- Rigid oil line from the lower port of a lift cylinder to the valve strapped beside its barrel. Both move together.
- Datum: the tube seat in the lower fitting, which faces straight up.
- Upper seat: 1,003 mm higher and 43 mm to one side, facing straight down.
- Both fittings are cutting-ring type for 10 mm tube. Their nuts are 14 mm long and must slide back on a straight end.
- On its way up the line passes two decks, between 626 and 741 mm, through slots 26 mm wide centred over the lower seat.
- On the side away from the barrel, upright plates stand parallel to the plane of the two seats, their faces 7 mm from it: between 32 and 108 mm, and between 626 and 793 mm.
- Up to 210 bar, and 5.9 l/min.
- Exposed to damp and knocks.
- Quantity: 120 a year.

Two parallel ends with a 43 mm offset need only two equal bends. I make them 30° at a radius of 25 mm, both in one plane but opposite ways, so the bender turns the tube half round between them.

The offset sits at the top. The tube runs straight for almost 890 mm, through the middle of both slots, and only then steps across. The upright plates are just 7 − 5 = 2 mm from the tube, so that gap is checked once both nuts are tight. Above the second bend 28 mm stays straight, twice the nut's length, so the fitting can be undone.

Precision steel tube, 10 × 1.5 mm, suits the cutting rings. At 210 bar the stress at the inner wall is 21 × (25 + 12.25)/(25 − 12.25) = 61 MPa. The 7 mm bore carries 5.9 l/min at 2.6 m/s, which keeps the pressure loss small in a one-metre line.

Zinc plating protects the outside from damp.

The part in build123d (millimetres):

```python
"""Head pipe."""

import math
from build123d import *

CYL_X = 118
BARREL_D = 60
GLAND_Z = 1610
GLAND_RIM = 10
HEAD_Z = GLAND_Z + GLAND_RIM
HEAD_PORT = 48
PIPE_D = 10
PIPE_WALL = 1.5
PIPE_R = 25
PIPE_SEAT = 16
VALVE_W = 26
VALVE_Z = 2725
VALVE_PORT = 22
VALVE_X = CYL_X - BARREL_D / 2 - VALVE_W / 2


def tan(degrees):
    return math.tan(math.radians(degrees))


def ring(outer, inner):
    with BuildSketch() as sketch:
        Circle(outer / 2)
        Circle(inner / 2, mode=Mode.SUBTRACT)
    return sketch.sketch


def facing(point, way):
    """A plane at the point whose z looks along the way."""
    return Plane(origin=point, z_dir=way)


JOG = CYL_X - VALVE_X
JOG_L = JOG / tan(30)
HEAD_PIPE_Z = HEAD_Z + HEAD_PORT + PIPE_SEAT
HEAD_PIPE_L = VALVE_Z - VALVE_PORT - PIPE_SEAT - HEAD_PIPE_Z
HEAD_PIPE = [(0, 0, 0), (0, 0, HEAD_PIPE_L - 35 - JOG_L), (-JOG, 0, HEAD_PIPE_L - 35), (-JOG, 0, HEAD_PIPE_L)]
points = HEAD_PIPE
wall = PIPE_WALL

with BuildPart() as tube:
    with BuildLine() as path:
        FilletPolyline(points, radius=PIPE_R)
    with BuildSketch(facing(points[0], Vector(points[1]) - Vector(points[0]))):
        add(ring(PIPE_D, PIPE_D - 2 * wall))
    sweep(path=path.line)

result = tube.part
```
